Job: carry a drone's folding rear arm on the flank. Datum: hinge axis, z inward from the arm's root, x forward, y up; mm.

The arm's trunnion, 9 across, runs from z 0 to 28. A key on it (reach 7, width 4, z 0–4) points to −x with the arm open, and passes below the axis to +x when folded; stop it at both ends. A 26 N spring, 11.8 across, pushes inward from z 11.5 on a detent ring, 14.2 across and 2.6 thick, sliding between z 17.5 and 20.9. The ring has grooves 2.64 wide from radius 5.98 at 90, 180 and 270°, and must not turn. A 14.2 cam turns beyond z 21.

The belly shell's flank, 1.1 thick, crosses the axis at z 18.2, 0.76 nearer for each mm of x. Its slot is 17.6 wide, open upward to a frame at y 10.5. Bosses for 2 mm screws end at y −8.7, at (x 9.5, z 22) and (−7.2, 31.5).

Thrust: 162 N mm about the axis against the open stop, 99 N mm tipping the arm up. The detent presses the arm against either stop with up to 87 N mm more. Yearly: 50,000.

The loads are small and the shape is not, so this is an ABS injection moulding with most of its openings drawn along the hinge axis. A 17 mm barrel fills the shell's slot. Its 9.2 mm bore bears over 11.5 mm above and, beyond the key, about 7 mm below. In flight the stop presses the key down harder than the arm lifts, so the trunnion lies on the lower part, with up to about 40 N at its outer end.

The key runs in an arc below the bore. Thrust and detent together put up to (162 + 87) N mm / 5.8 mm = 43 N on its end, over 4 mm of length. The arc goes deeper than the key needs, and a matching pocket lies above, which keeps the walls there at about 1 to 1.3 mm instead of nearly 4.

Behind the bearing a 14.6 mm pocket holds spring and ring, with three splines that stop the ring turning. A 1.4 mm flange lies against the inside of the flank, and a 2.7 mm shelf takes the two screws.

Toward the tail the barrel passes the flank at z 25 to 26.5, where the slot's edge lies at a radius of 8.8 mm. A taper of 1.1° would bring the barrel to 8.88 mm there, 0.08 mm into the shell. It therefore has 0.6°: its radius grows from 8.4 mm at the outer end to 8.73 at z 30 and is 8.69 at the flank, which leaves 0.1 mm of room. Any slimmer, and the root of the sleeve round the ring would stand out of the hump.

The part in CadQuery (millimetres):

```python
"""Right hinge block. The round hump on the flank."""

from math import atan2, cos, radians, sin, tan
import cadquery as cq

WALL, DRAFT, LOW_DRAFT, GAP = 1.1, 1, 0.7, 0.1
TINY, SMALL, LARGE = 1.4, 1.7, 2.0                       # thread-forming screws
CLEAR = {TINY: 1.6, SMALL: 1.9, LARGE: 2.2}
ROTOR_X, ROTOR_Y = 130, 105
REAR_L = 100
REAR_SWEEP = 27
FLIP_Z = 29.5
KNUCKLE = (ROTOR_X - REAR_L * cos(radians(REAR_SWEEP)), ROTOR_Y - REAR_L * sin(radians(REAR_SWEEP)))
FLIP_SLANT = (REAR_SWEEP - 90) / 2                       # halves the angle between the open and the folded arm
SEAM_Z = 40
RIM_Z = 56.5
HALF_W = 28.5
BULKHEAD_Y = -33
TAIL_Y = 95
WAIST, HIP, TAIL = (HALF_W, -14, 8), (HALF_W, 52.5, 520), (22.6, TAIL_Y, 5)
RUN = 0.2
BARREL_D, BEARING_L, POCKET_D, SPLINE = 17, 11.5, 14.6, (6.1, 2.4)  # the three splines that key the rear ring: inner radius, width
TRUNNION_D = 9
CAM_AT = 21
LUG, TRACK = (7, 4, 4), (5.7, 7.3)                                  # the stop key's reach, width and length; its track's radii
FLANGE = (-11.5, 12.5, 1.4)                                         # across the hinge's axis, and its thickness
SHELF_Z, SHELF_END, SHELF_SCREWS = (20.9, 23.6), 34.6, [(9.5, 22), (-7.2, 31.5)]     # across and along the hinge's axis
INWARD = cq.Vector(-cos(radians(FLIP_SLANT)), -sin(radians(FLIP_SLANT)), 0)
HINGE = cq.Location(cq.Plane((*KNUCKLE, FLIP_Z), xDir=(-INWARD.y, INWARD.x, 0), normal=INWARD))   # y up, z into the body


def both(half):
    """An outline from its right half, listed from nose to tail."""
    return [*half, *((-p[0], *p[1:]) for p in reversed(half))]


def oblong(x0, x1, y0, y1, r=0):
    return [(x0, y0, r), (x1, y0, r), (x1, y1, r), (x0, y1, r)]


def rim(points, inset=0, z=0):
    """A closed outline through corners (x, y, radius), anticlockwise, moved inward by inset."""
    spots, corners = [cq.Vector(p[0], p[1], z) for p in points], []
    for k, p in enumerate(points):
        a, b = (spots[k] - spots[k - 1]).normalized(), (spots[(k + 1) % len(spots)] - spots[k]).normalized()
        turn = atan2(a.cross(b).z, a.dot(b))
        inward = cq.Vector(-a.y - b.y, a.x + b.x, 0).normalized()
        corner, hand = spots[k] + inward * (inset / cos(turn / 2)), 1 if turn > 0 else -1
        r = max(p[2] - hand * inset, 0.2) if len(p) > 2 and p[2] else 0
        reach = r * tan(abs(turn) / 2)
        corners.append((corner - a * reach, corner + inward * (hand * r * (1 / cos(turn / 2) - 1)), corner + b * reach))
    edges = []
    for (start, middle, end), following in zip(corners, corners[1:] + corners[:1]):
        if (end - start).Length > 1e-5:
            edges.append(cq.Edge.makeThreePointArc(start, middle, end))
        if (following[0] - end).Length > 1e-5:
            edges.append(cq.Edge.makeLine(end, following[0]))
    return cq.Wire.assembleEdges(edges)


def prism(points, z0, z1, inset=0, draft=0):
    """An outline extruded from z0 to z1; draft narrows it on the way."""
    root = rim(points, inset, z0)
    if not draft:
        return cq.Workplane(obj=cq.Solid.extrudeLinear(root, [], cq.Vector(0, 0, z1 - z0)))
    end = rim(points, inset + abs(z1 - z0) * tan(radians(draft)), z1)
    return cq.Workplane(obj=cq.Solid.makeLoft([root, end], True))


def peg(z0, z1, d, draft=0):
    """A boss or hole from its root z0 to its end z1, where it is d across."""
    start, way, h = cq.Vector(0, 0, z0), cq.Vector(0, 0, 1 if z1 > z0 else -1), abs(z1 - z0)
    if draft:
        return cq.Workplane(obj=cq.Solid.makeCone(d / 2 + h * tan(radians(draft)), d / 2, h, start, way))
    return cq.Workplane(obj=cq.Solid.makeCylinder(d / 2, h, start, way))


def turned(profile):
    """A profile (r, z) revolved about z."""
    return cq.Workplane("XZ").polyline(profile).close().revolve(360, (0, 0, 0), (0, 1, 0))


def lean(height, draft=DRAFT):
    return height * tan(radians(draft))


PLAN = both([(22, BULKHEAD_Y, 2.5), WAIST, HIP, TAIL])
SEAM_INSET = lean(RIM_Z - SEAM_Z)


def against_flank(depth):
    """The lower shell's room, depth in from its wall, as the hinge block sees it."""
    room = prism(PLAN, SEAM_Z + 10, 10, SEAM_INSET + WALL + GAP + depth - lean(10), DRAFT)
    return cq.Workplane(obj=room.val().moved(HINGE.inverse))


def shelf_holes():
    start = SHELF_Z[0] - FLIP_Z - 0.4
    return (
        cq.Workplane("XZ", origin=(0, start, 0))
        .pushPoints(SHELF_SCREWS)
        .circle(CLEAR[LARGE] / 2)
        .extrude(-(30 - start))
    )


def splines(z0, z1, grow, draft=0):
    r, width = SPLINE
    spline = prism(oblong(r, r + 4, -width / 2, width / 2), z0, z1, -grow, draft)
    return [spline.rotate((0, 0, 0), (0, 0, 1), a) for a in (90, 180, 270)]


def stop_track():
    """The arc under the bore in which the arm's key runs, and the pocket that cores out the wall above it."""
    (a, b), deep = TRACK, BEARING_L - 2
    ring = turned([(a, -1), (b, -1), (b - lean(deep + 1, LOW_DRAFT), deep), (a + lean(deep + 1, LOW_DRAFT), deep)])
    below = prism(oblong(-10, 10, -10, LUG[1] / 2), -1, deep, -0.05, LOW_DRAFT)
    above = prism(oblong(-10, 10, LUG[1] / 2 + 2.6, 10), -1, deep, 0, LOW_DRAFT)
    return [ring.union(peg(-1, LUG[2] + 0.3, a + b)).intersect(below), ring.intersect(above)]


r, low, high = BARREL_D / 2, SHELF_Z[0] - FLIP_Z, SHELF_Z[1] - FLIP_Z

barrel = turned([(0, 0), (r - 0.7, 0), (r - 0.1, 0.6), (r + 0.23, 30), (0, 30)])      # clears the flank's slot, and covers the sleeve's root
flange = prism(oblong(*FLANGE[:2], low - 0.5, SEAM_Z - FLIP_Z - GAP, 0.5), 0, 36).intersect(against_flank(0))
sleeve = peg(BEARING_L, CAM_AT - GAP, BARREL_D - 0.2, LOW_DRAFT).intersect(
    prism(oblong(-20, 4.5, -20, 20), BEARING_L, CAM_AT, 0, DRAFT)
)      # the sleeve round the ring
shelf = (
    prism([(-9.9, 18), (12.4, 6), (12.1, 24, 2), (-3, SHELF_END, 2), (-9.6, SHELF_END, 2)], 0, 20)
    .rotate((0, 0, 0), (1, 0, 0), 90)
    .intersect(prism(oblong(-20, 20, low, high), SHELF_END, 0, 0, -LOW_DRAFT))
    .intersect(against_flank(0.8))
)
block = barrel.union(flange).cut(against_flank(FLANGE[2])).union(sleeve).union(shelf)

pocket = peg(36, BEARING_L, POCKET_D, LOW_DRAFT)
for spline in splines(CAM_AT - GAP, BEARING_L, -0.02, -LOW_DRAFT):
    pocket = pocket.cut(spline)
mouth = TRUNNION_D / 2 + 0.5
block = (
    block.cut(pocket)
    .cut(peg(-1, BEARING_L, TRUNNION_D + RUN, LOW_DRAFT))
    .cut(turned([(0, 0), (mouth, 0), (0, mouth)]))
)
for track in stop_track():
    block = block.cut(track)

result = block.cut(shelf_holes())
```
